One shaft runs right across a rover's hull and carries a swinging leg frame at each end. I need one a year. Measure from its middle.

Each leg frame is centred at ±350 and runs on two ball bearings, 25 × 47 × 12. The outer faces of the pair are 25.5 mm either side of that centre. An end cap, pulled on by an M12 stud that goes 16 mm deep into the shaft, keeps the bearings on; they must stay free to turn.

The hull holds the shaft in two printed blocks, bored 28.2 mm, from 248 to 324 each side. An M5 screw comes up through each block from below at ±302.

Worst load: a leg frame carries 285 N, half the loaded rover, while both its wheels are pushed sideways with 130 N each, 485 mm below the shaft. The place is wet and dusty, and mass counts.

Bending settles this one: 2 × 130 × 0.485 + 285 × 0.0255 = 133 N m where the shaft leaves the hull. On the 25 mm seat that is 133,000 / 1,530 = 87 MPa, easy for 7075-T6 at about a third of steel's weight.

A single shaft keeps both pairs of bearings in line whatever the printed blocks do. It is 28 mm bright bar, so only the ends need turning.

- Shoulders at ±324.5 stop the inner bearings. The seats are 24.99 mm, a sliding fit.
- Each end stands at 375.6, which is 0.1 mm beyond the outer bearing. The cap clamps on the shaft and leaves the bearings free.
- The M12 threads are 22 mm deep, so the stud doesn't bottom. They end at 353.6, well outside the shoulder where the bending peaks.
- Two M5 threads, 11 mm deep from below, keep the shaft from turning or sliding in the hull.

CAD program (CadQuery, mm):

```python
"""Cross shaft, about its middle: z runs along it, and -y (FORE) is down."""

import cadquery as cq

TRACK = 700
SIDES = (-1, 1)

ROCKER_HALF = 28
ROCKER_T = 2.5
ROCKER_GAP = ROCKER_HALF - ROCKER_T  # from a leg frame's centre to the outer faces of its bearings
SHAFT_SHOULDER, SHAFT_END, SHAFT_THREAD = TRACK / 2 - ROCKER_GAP, TRACK / 2 + ROCKER_GAP + 0.1, 22


def make_cross_shaft():
    journals = cq.Workplane("XY").cylinder(2 * SHAFT_END, 12.495).edges("%CIRCLE").chamfer(0.8)
    shaft = (
        cq.Workplane("XY")
        .cylinder(2 * SHAFT_SHOULDER, 14)
        .edges("%CIRCLE")
        .chamfer(0.3)
        .union(journals)
    )
    for end in (">Z", "<Z"):
        shaft = shaft.faces(end).workplane(origin=(0, 0, 0)).hole(12, SHAFT_THREAD)

    # from below, through the pivot blocks
    screws = (
        cq.Workplane("XZ", origin=(0, -3, 0))
        .pushPoints([(0, s * 302) for s in SIDES])
        .circle(5 / 2)
        .extrude(19)
    )
    return shaft.cut(screws)


result = make_cross_shaft()
```
